- Body of the sliding clamp that holds a canvas from above on an easel's mast.
- Datum: middle of the jaw's top back edge; the plate's back bears on the mast, a T section with a flange 58 mm wide in front and a stem 36 mm wide behind.
- The jaw hangs below the datum. Its housing is 50.2 mm wide, 20 mm high and 15 mm deep, with pilots for 3.5 mm screws from behind at ±12 mm, 10 mm down.
- Two guides behind rise 205 mm from the datum and reach 46.5 mm to each side. Their 3.5 mm screws come from the front at ±38.5 mm, 32.5, 102.5 and 172.5 mm up.
- An M8 coach bolt is tightened in mast holes 50 mm apart, with one gap of 150 mm. Its square neck sits in a steel washer 24 × 36 mm and 4.76 mm thick.
- The clamp must settle anywhere between holes and resist 50 N upward. The nut is tightened with 2 N m.
- 300 a year.

To settle between holes the plate needs a slot. Mine is 9 mm wide and 140 mm long. The washer runs in a track 25 mm wide and 5 mm deep in the front, which gives 126 mm of travel. That covers the 50 mm pitch, but in the 150 mm gap a band of 24 mm stays out of reach; I accept it.

The track also keeps washer and bolt from turning. At 2 N m the bolt pulls with 2 / (0.2 × 0.008) = 1,250 N. The washer spreads this over about 500 mm² beside the slot, 2.5 MPa. With friction of 0.2 the back face alone holds 250 N.

The plate is ash, 15 mm thick, 95 mm wide to cover the guides and 232 mm high, with rounded top corners. A tongue 50 × 20 mm enters the jaw; small round reliefs at its corners let the shoulders seat after routing. All screw heads are countersunk, the jaw's from behind so they clear the mast.

The part in CadQuery (millimetres):

```python
"""Clamp plate."""

import cadquery as cq

CLAMP_SCREW = (3.5, 35)
SUNK = 0.8  # heads lie under the face, clear of the mast
MAST_W = 58
STEM_W = 36
GUIDE_W = 28
CLAMP_GUIDE_L = 205
SIDE_PLAY = 0.5  # at each side of the stem; the guides are placed by their screw holes
SWELL_ROOM = 1  # more at each edge of the flange, which swells most
CLAMP_GUIDE_SCREWS = (-70, 0, 70)  # from the guide's middle
HOOK_W = (MAST_W - STEM_W) / 2
GUIDE_X = STEM_W / 2 + SIDE_PLAY
GUIDE_REBATE = HOOK_W + SWELL_ROOM
GUIDE_PILOT_X = (GUIDE_REBATE + GUIDE_W) / 2
CLAMP_W = 95
CLAMP_H = 232
CLAMP_R = 32
CLAMP_T, TONGUE_W, TONGUE_SCREW_X, RELIEF_D = 15, 50, 12, 5
SLOT_W, SLOT_FROM, SLOT_TO = 9, 25, 165  # sets the jaw between peg holes
NECK_ROOM = 7  # from the bolt's axis to the slot's end, for its square neck
SLOT_WASHER_W, SLOT_WASHER_L, SLOT_WASHER_R = 24, 36, 7  # keys the bolt's square neck
TRACK_DEPTH = 5  # a recess along the slot guides the slot washer and keeps it from turning
SLOT_Z, SLOT_TRAVEL = (SLOT_FROM + SLOT_TO) / 2, SLOT_TO - SLOT_FROM - 2 * NECK_ROOM
JAW_T = 20
CLAMP_SCREWS = [(side * (GUIDE_X + GUIDE_PILOT_X), CLAMP_GUIDE_L / 2 + z) for side in (-1, 1) for z in CLAMP_GUIDE_SCREWS]
JAW_SCREWS = [(side * TONGUE_SCREW_X, -JAW_T / 2) for side in (-1, 1)]


def clearance_d(screw):
    return screw[0] + 0.5


def screw_holes(body, face, points, screw):
    return (
        body.copyWorkplane(face)
        .pushPoints(points)
        .cskHole(clearance_d(screw), 2 * (screw[0] + SUNK), 90)
    )


plate = (
    cq.Workplane("XZ")
    .center(0, CLAMP_H / 2)
    .rect(CLAMP_W, CLAMP_H)
    .extrude(-CLAMP_T)
    .edges("|Y")
    .edges(">Z")
    .fillet(CLAMP_R)
)
tongue = cq.Workplane("XZ").center(0, -JAW_T / 2).rect(TONGUE_W, JAW_T).extrude(-CLAMP_T)
reliefs = (
    cq.Workplane("XZ")
    .pushPoints([(-TONGUE_W / 2, 0), (TONGUE_W / 2, 0)])
    .circle(RELIEF_D / 2)
    .extrude(-CLAMP_T)
)
slot = cq.Workplane("XZ").center(0, SLOT_Z).slot2D(SLOT_TO - SLOT_FROM, SLOT_W, 90).extrude(-CLAMP_T)
track = (
    cq.Workplane("XZ", origin=(0, CLAMP_T, 0))
    .center(0, SLOT_Z)
    .rect(SLOT_WASHER_W + 2 * SIDE_PLAY, SLOT_WASHER_L + SLOT_TRAVEL)
    .extrude(TRACK_DEPTH)
    .edges("|Y")
    .fillet(SLOT_WASHER_R)
)
plate = plate.union(tongue).cut(reliefs).cut(slot).cut(track)

front = cq.Workplane("ZX", origin=(0, CLAMP_T, 0))
back = cq.Workplane("XZ")
plate = screw_holes(plate, front, [(z, x) for x, z in CLAMP_SCREWS], CLAMP_SCREW)
plate = screw_holes(plate, back, JAW_SCREWS, CLAMP_SCREW)

result = plate
```
